Where a robot's forearm meets its elbow, a ring of screw heads has to be hidden and kept clean. Two of these parts meet round the joint, each covering half. Datum: the joint face, z toward the elbow.

- Inner metal part: radius 102.3 from z = 0 to 14, then 82 up to z = 91. It is solid, and may be tapped, between z = 54 and 68.
- Screw heads stand up to z = 20, out to radius 99.
- The forearm's skin ends at z = 0 with radius 105 and should run on flush.
- The upper arm passes 110 mm from the axis.
- Comes off from the side to check the screws, with the arm assembled.
- Turns with the forearm; oil mist and knocks.
- 800 a year.

The shell follows what it covers: radius 105 at the forearm, tapering between about z = 20 and 50 to 84.5 over the skirt. It ends near z = 78. The wall is 2.5 mm except at its four inside corners, so it cools evenly in the mould.

PC-ABS takes knocks. 800 identical shells a year justify a simple two-part mould, and the half-round shape draws straight out sideways with no slides. The end faces lean 0.6° to release. Inside, the four corners open at 7° toward the split, so the mould's halves shut on a slope there and do not rub.

Each shell stops 0.2 mm short of the split plane, which leaves 0.4 mm between the pair for tolerance. One M4 screw at z = 61 enters the solid part of the hub. One is enough, because the shell already wraps half the joint and carries no load.

The model, in build123d:

```python
"""Neck cover. One of two shells over the hub's screws, drawn toward +x."""

import math
from typing import NamedTuple
from build123d import *

FORE = 840
POINT, JIG_POINT = (0.5 / math.tan(math.radians(angle / 2)) for angle in (140, 118))  # the points of the mill's drills and of the jig's, in diameters
PITCH = {3: 0.5, 4: 0.7, 5: 0.8, 6: 1, 8: 1.25, 10: 1.5, 12: 1.75, 16: 2}
TAP_DRILL = {3: 2.5, 4: 3.3, 5: 4.2, 6: 5, 8: 6.8, 10: 8.5, 12: 10.2}
CLEAR = {3: 3.4, 4: 4.5, 5: 5.5, 6: 6.6, 8: 9, 10: 11, 12: 13.5, 16: 18}
HEAD = {3: 5.5, 4: 7, 5: 8.5, 6: 10, 8: 13, 10: 16, 12: 18, 16: 24}  # ISO 4762
COUNTERSUNK = 2.24  # an ISO 10642 head, in diameters
WAYS = {"+X": (1, 0, 0), "-X": (-1, 0, 0), "+Y": (0, 1, 0), "-Y": (0, -1, 0), "+Z": (0, 0, 1), "-Z": (0, 0, -1)}


def face(way, x=0, y=0, z=0):
    """The plane through a point that looks along one of the axes."""
    return Plane((x, y, z), x_dir=(0, 1, 0) if "X" in way else (1, 0, 0), z_dir=WAYS[way])


class Holes(NamedTuple):
    """Holes drilled into a face. depth: at full diameter; kind: plain, tapped or reamed; sink: a counterbore's diameter and depth."""
    face: Plane
    points: list
    d: float
    depth: float
    kind: str = "plain"
    through: bool = True
    sink: tuple = ()
    pitch: float = 0  # of a fine thread
    run_on: float = 0  # the tap drill goes so deep, as a grease way
    point: float = POINT
    cone: float = 0  # diameter of a countersink of 90 degrees

    @property
    def core(self):
        return self.d - self.pitch if self.pitch else TAP_DRILL[self.d]

    @property
    def drilled(self):
        return self.run_on or self.depth + 2 * (self.pitch or PITCH[self.d])


class Bolts(NamedTuple):
    """Screws across a joint face, which looks toward their heads; grip: from there to under the heads, or to the top of countersunk ones."""
    face: Plane
    points: list
    m: int
    length: int
    grip: float
    standard: str = "ISO4762"

    def tapped(self, wall=0, on=None):
        return Holes(on or self.face, self.points, self.m, wall or math.ceil(self.length - self.grip + 1.6 * PITCH[self.m]), "tapped", bool(wall))

    def clear(self, sunk=0, on=None):
        holes = Holes((on or self.face).offset(self.grip + sunk), self.points, CLEAR[self.m], self.grip + sunk)
        if self.standard == "ISO10642":
            return holes._replace(cone=COUNTERSUNK * self.m + 2 * sunk)
        return holes._replace(sink=(HEAD[self.m] + 1, sunk) if sunk else ())


class Reducer(NamedTuple):
    """A reducer with its own output bearing; it seats on z = 0 and its output looks up."""
    name: str
    od: int
    flange: tuple  # from z, to z
    back: tuple  # diameter, z of its end
    front: tuple
    out: tuple
    journal: int
    hollow: bool
    rings: int  # O-rings: on its back pilot, and on its output's
    grams: tuple  # case, output, input


R4 = Reducer("cycloidal reducer, hollow, 27 to 1, 98 N m, tilting moment 686 N m and 1372 at a stop, bore 34", 147, (0, 11), (115, -32.5), (115, 20), (97, 25), 44, True, 1, (3200, 1100, 300))
NECK_X = -185
BULB_R = 105
JOINT_X = 562
HUB_SKIRT, HUB_WEB = 82, 14  # the web
NECK_L, NECK_T, NECK_SLOPE, NECK_GAP = 78, 2.5, (20, 50), 0.4  # cover over the hub: length, wall, start and end of its taper, play
NECK_OPEN, NECK_OPEN_SLOPE, NECK_OPEN_L, NECK_OPEN_H = 0.5, 7, 10, 8  # a lean inside its four corners: width, angle, length in which it runs out, height at most
HUB_X = FORE + NECK_X - R4.out[1]  # the J4 output's face, seen from the wrist
HUB_L = HUB_X - JOINT_X
NECK_BOLTS = [Bolts(face(way, JOINT_X + HUB_L - HUB_WEB / 2, side * HUB_SKIRT), [(0, 0)], 4, 10, NECK_T, "ISO7380") for way, side in (("+Y", 1), ("-Y", -1))]


def corners(points):
    """For each corner (x, y), (x, y, radius) or (x, y, -chamfer) of an outline: where it starts, its middle if it is an arc, and where it ends."""
    out = []
    for k, (x, y, *size) in enumerate(points):
        at, size = Vector(x, y), size[0] if size else 0
        u, v = ((Vector(*points[j % len(points)][:2]) - at).normalized() for j in (k - 1, k + 1))
        half = math.radians(u.get_angle(v)) / 2
        back = size / math.tan(half) if size > 0 else -size
        out.append((at + u * back, at + (u + v).normalized() * (size / math.sin(half) - size) if size > 0 else None, at + v * back))
    return out


def wire(runs):
    """Joins corners with straight lines."""
    edges = []
    for (start, middle, end), (following, _, _) in zip(runs, runs[1:] + runs[:1]):
        if (end - start).length > 1e-5:
            edges.append(Edge.make_three_point_arc(start, middle, end) if middle else Edge.make_line(start, end))
        if (following - end).length > 1e-5:
            edges.append(Edge.make_line(end, following))
    return Wire(edges)


def outline(points, on=Plane.XY):
    clockwise = sum(a[0] * b[1] - a[1] * b[0] for a, b in zip(points, points[1:] + points[:1])) < 0
    return on * Face(wire(corners(points[::-1] if clockwise else points)))


def prism(points, on, height, draft=0, mode=Mode.ADD):
    extrude(outline(points, on), height, taper=draft, mode=mode)


def turn(profile, on=Plane.XY, mode=Mode.ADD):
    """Revolves an outline of (radius, height) about the plane's normal."""
    revolve(on * outline(profile, Plane.XZ), Axis(on.origin, on.z_dir), mode=mode)


def drill(*patterns):
    tools = []
    for h in patterns:
        r, top = h.d / 2, (h.sink[0] if h.sink else h.cone or h.d) / 2
        profile = [(0, 1), (top, 1)] + ([(top, -h.sink[1]), (r, -h.sink[1])] if h.sink else [(top, 0), (r, r - top)] if h.cone else [])
        if h.through:
            profile += [(r, -h.depth - 1), (0, -h.depth - 1)]
        elif h.kind == "tapped":
            profile += [(r, -h.depth), (h.core / 2, -h.depth), (h.core / 2, -h.drilled), (0, -h.drilled - h.point * h.core)]
        elif h.kind == "reamed" and h.point == POINT:
            profile += [(r, -h.depth), (r - 0.1, -h.depth), (r - 0.1, -h.depth - 1), (0, -h.depth - 1 - POINT * (h.d - 0.2))]
        else:
            profile += [(r, -h.depth), (0, -h.depth - h.point * h.d)]
        tool = Solid.revolve(outline(profile, Plane.XZ), 360, Axis.Z)
        tools += [tool.moved(h.face.location * Pos(x, y)) for x, y in h.points]
    add(tools, mode=Mode.SUBTRACT)


HUB_FACE = face("+X", JOINT_X)


def seen_from(plane, holes):
    """The same holes in the coordinates of a piece that stands on the plane."""
    return holes._replace(face=Plane(plane.location.inverse() * holes.face.location))


def neck_line(wall, start, end):
    """The neck cover's outside or, less its wall, its inside."""
    knee, foot = (z - wall * 0.3 for z in NECK_SLOPE)
    return [(BULB_R - wall, start), (BULB_R - wall, knee, 20 - wall), (HUB_SKIRT + NECK_T - wall, foot, 20 + wall), (HUB_SKIRT + NECK_T - wall, end)]


def neck_room(margin):
    """A shell's inside. At both ends it opens out toward the split, so that the mould's halves shut on a slope."""
    inside = neck_line(NECK_T, -margin, NECK_L + margin)
    with BuildPart() as room:
        turn([(0, -margin), *inside, (0, NECK_L + margin)])
        for r, end, inward in ((inside[0][0], 0, 1), (inside[-1][0], NECK_L, -1)):
            side = [(r + NECK_OPEN * (1 - along / NECK_OPEN_L), end + inward * along) for along in (-margin, NECK_OPEN_L + 2)]
            prism(side + [(-y, z) for y, z in side[::-1]], face("+X", NECK_GAP / 2), NECK_OPEN_H, NECK_OPEN_SLOPE)
    return room.part


lean = BULB_R * math.tan(math.radians(0.6))
with BuildPart() as cover:
    turn([(0, 0), *neck_line(0, 0, NECK_L), (0, NECK_L)])
    add(neck_room(5), mode=Mode.SUBTRACT)
    prism([(NECK_GAP / 2, NECK_GAP), (BULB_R, NECK_GAP + lean), (BULB_R, NECK_L - lean), (NECK_GAP / 2, NECK_L)], face("-Y", y=120), 240, mode=Mode.INTERSECT)
    drill(seen_from(HUB_FACE, NECK_BOLTS[0].clear()))

result = cover.part
```
